- A pair of these carries a dosing head out over a plate, and runs back and forth through fixed ball bushings.
- Datum: the front face of a yoke, 6 mm thick, that ties the rear ends. It has a countersunk M4 hole on the axis; 10 mm of the screw reaches past the face.
- Head: a socket of 8 mm bore, 9 mm deep, its floor at 254 mm. A set screw from the side holds what is in it.
- Ball bushing for an 8 mm shaft, 45 mm long, at 158 to 203 mm when parked. Travel is 10 mm back and 150 mm forward.
- Load: half of a 0.5 kg head. Sag at full reach should stay under 0.3 mm.
- Solvent vapour.
- 600 a year.

Balls run on this surface, so it has to be hard; a soft stainless bar would soon show tracks. Ground, hardened shaft with a chrome finish is sold by the metre. It gives the balls their surface, resists the vapour, and leaves only the ends to machine.

The diameter has to be 8 mm h6, 7.991 to 8.000 mm, as the shaft is sold, to suit bushing and socket. Fully forward, the head's centre hangs about 204 mm beyond the bushing. The rod also bends inside the bushing's 45 mm. With 2.5 N on each rod, the sag is 2.5 x 204² x (204 + 45) / (3 x 205,000 x 201) = 0.21 mm. The rod's own weight adds 0.025 mm, and play of up to 0.009 mm in the bushing adds 0.009 x 204 / 45 = 0.04 mm. That makes 0.275 mm, within the limit.

A rod of 7.97 mm would miss that limit: 0.03 mm of play adds 0.14 mm instead of 0.04, and the sag comes to 0.375 mm. So the ground surface stays as it is sold, with nothing taken off for a looser fit.

The rod is faced to 254 mm and both ends have a 0.5 mm chamfer, which helps it into the bushing past the balls. Only the rear end is tapped, M4 and 11.5 mm deep, in the softer core. The front end stays plain, because the head's set screw grips it there.

The part in CadQuery (millimetres):

```python
"""Head rod."""

import cadquery as cq

BULKHEAD_X, BULKHEAD_T = -68, 8
BAY_X = BULKHEAD_X - BULKHEAD_T
HEAD_RANGE = (-10, 150)
HEAD_X = 19
HEAD_ROD_D = 8  # h6, as ground shaft is sold
HEAD_ROD_SEAT = 9
YOKE_X = BAY_X - HEAD_RANGE[1]
THREAD, PITCH, DEPTH = 4, 0.7, 11.5

# A rod along z with chamfered ends
rod = (
    cq.Workplane("XY")
    .circle(HEAD_ROD_D / 2)
    .extrude(HEAD_X + HEAD_ROD_SEAT - YOKE_X)
    .faces("<Z or >Z")
    .edges()
    .chamfer(0.5)
)

# A blind thread at the bottom, with the tap drill's room under it
rod = (
    rod.faces("<Z")
    .workplane()
    .cboreHole(THREAD - PITCH, THREAD, DEPTH, depth=DEPTH + 2 * PITCH)
)

result = rod
```
